Switch leads on a moving robot tool would work loose at their plugs if they could swing. This part holds four of them just before they turn up into their sockets.

Datum: an M3 thread in the underside of a bar; x along the bar, y across it, z up, in mm.

- Bar: flat underside, edge at y 7.5, at least 2.5 high.
- Leads: 2.2 thick, running along y at z -12, at x -15, -5, 5 and 15. They turn up at y 28.
- Leads must go in and out by hand from below, with their plugs on.
- One fixing point only, and it must not twist.
- Free room: x -20 to 20, but only x -8 to 8 under the bar. From z 0.4 up, a cover begins at y 20. Tubes pass below z -14.7.
- Acceleration up to 2 g, some oil mist.
- Quantity: 40 a year.

The plugs are already on, so the leads can't be threaded through holes. Each gets a round 2.2 mm seat, open below through a throat 0.8 of the lead's width. It snaps in and stays.

The seats are in a wall 2.4 mm thick and 36 mm wide that reaches down to z -14.2, just above the tubes. It stands at y 16.5 to 18.9, close to where the leads turn up. That leaves 1.1 mm to the cover. The screw has 0.2 mm of play in its hole and a print can stray as much again. As the screw is tightened, the comb can also turn until it meets the bar's edge, which brings a corner of the arm another 0.3 mm nearer. Together they take up 0.7 mm, so the arm stays 0.4 mm clear. With the wall 1 mm further out, only 0.1 mm would be left for all three, and the arm could touch the cover. A 10 mm wide arm carries the wall. Under the bar the arm is 4 mm thick. Beyond the edge it is 6 mm, and the step forms a shoulder 0.2 mm from the bar, which stops the comb turning about its single screw.

It is printed in PETG, which is tough enough for snap lips. They are too short and wide to bend, so it is the lead's soft jacket that gives, by 0.44 mm. The wall lies flat on the bed, so the layers run along the lips and a lead doesn't split them.

But the layers run across the arm, so it has to be thick. A hand that pulls the wall down with 20 N bends the arm with 20 x 14.85 = 297 N·mm beside the screw's head. On 10 x 2 mm that would be 45 MPa, and printed PETG bears about 30 MPa between its layers. At 4 mm thick it is 11 MPa. The screw is an M3x10, which reaches 6 mm into the bar.
 Forty a year don't justify a mould.

The part in CadQuery (millimetres):

```python
"""Front comb. Holds four leads just before they turn up into their sockets."""

import cadquery as cq

SIDES = (-1, 1)
CLEAR = {2.5: 2.9, 3: 3.4, 4: 4.5, 6: 6.6}  # clearance holes, ISO 273 medium
GRIPPER_OFFSET = (-4.5, -17.5, 7.5)  # only the last counts here: a gripper's top lies that far above the bar's underside
FOOT_W = 15
SEAT_PLAY = 0.2
FINGER_Z = -32
FINGER_L = 30
GRIPPER_Z = FINGER_L - FINGER_Z
BAR_Z = GRIPPER_Z - GRIPPER_OFFSET[2]
LEAD_D = 2.2
SOCKET_X = sorted(s * (13 + 10 * k) for s in SIDES for k in range(4))
LEAD_LEVEL = BAR_Z - 12
COMB_T, COMB_FOOT_T, COMB_FOOT_W, COMB_RIM, COMB_SHOULDER, THROAT = 2.4, 4, 10, 2, 2, 0.8  # the foot is thick because its layers run across it; a throat is that share of its line
FRONT_COMB_X = sum(SOCKET_X[4:]) / 4
FRONT_COMB_REACH, BAR_EDGE = 16.5, FOOT_W / 2 + SEAT_PLAY  # the reach leaves 1.1 to the cover


def mirrored(half):
    """Corners on the +x side, and back down the -x side."""
    return half + [(-x, y) for x, y in half[::-1]]


def snap_seat(seat, line):
    """A cutter for a round seat at the origin, with a throat and a lead-in that open towards -z."""
    throat, lip = THROAT * line / 2, seat / 2 + 0.3
    mouth = (
        cq.Workplane("XZ")
        .polyline(mirrored([(throat, 0), (throat, -lip), (throat + 0.4, -lip - 0.8), (throat + 0.4, -lip - COMB_RIM)]))
        .close()
        .extrude(-COMB_T)
    )
    return cq.Workplane("XZ").circle(seat / 2).extrude(-COMB_T).union(mouth)


lines = [(x - FRONT_COMB_X, LEAD_D) for x in SOCKET_X[4:]]
level = LEAD_LEVEL
reach = FRONT_COMB_REACH
foot = (-COMB_FOOT_W / 2, COMB_FOOT_W / 2)

z, left, right = level - BAR_Z, min(x - d / 2 for x, d in lines) - COMB_RIM, max(x + d / 2 for x, d in lines) + COMB_RIM
low = z - max(d for _, d in lines) / 2 - 1.1

comb = (
    cq.Workplane("XZ", origin=(0, reach, 0))
    .moveTo(left, low)
    .rect(right - left, -low, centered=False)
    .extrude(-COMB_T)
)
for x, d in lines:
    comb = comb.cut(snap_seat(d, d).translate((x, reach, z)))

side = (
    cq.Workplane("YZ", origin=(foot[0], 0, 0))
    .polyline([
        (-COMB_FOOT_W / 2, -COMB_FOOT_T),
        (reach + COMB_T, -COMB_FOOT_T),
        (reach + COMB_T, COMB_SHOULDER),
        (BAR_EDGE, COMB_SHOULDER),
        (BAR_EDGE, 0),
        (-COMB_FOOT_W / 2, 0),
    ])
    .close()
    .extrude(foot[1] - foot[0])
)
screw_hole = cq.Workplane("XY").circle(CLEAR[3] / 2).extrude(-COMB_FOOT_T)

result = comb.union(side).cut(screw_hole)
```
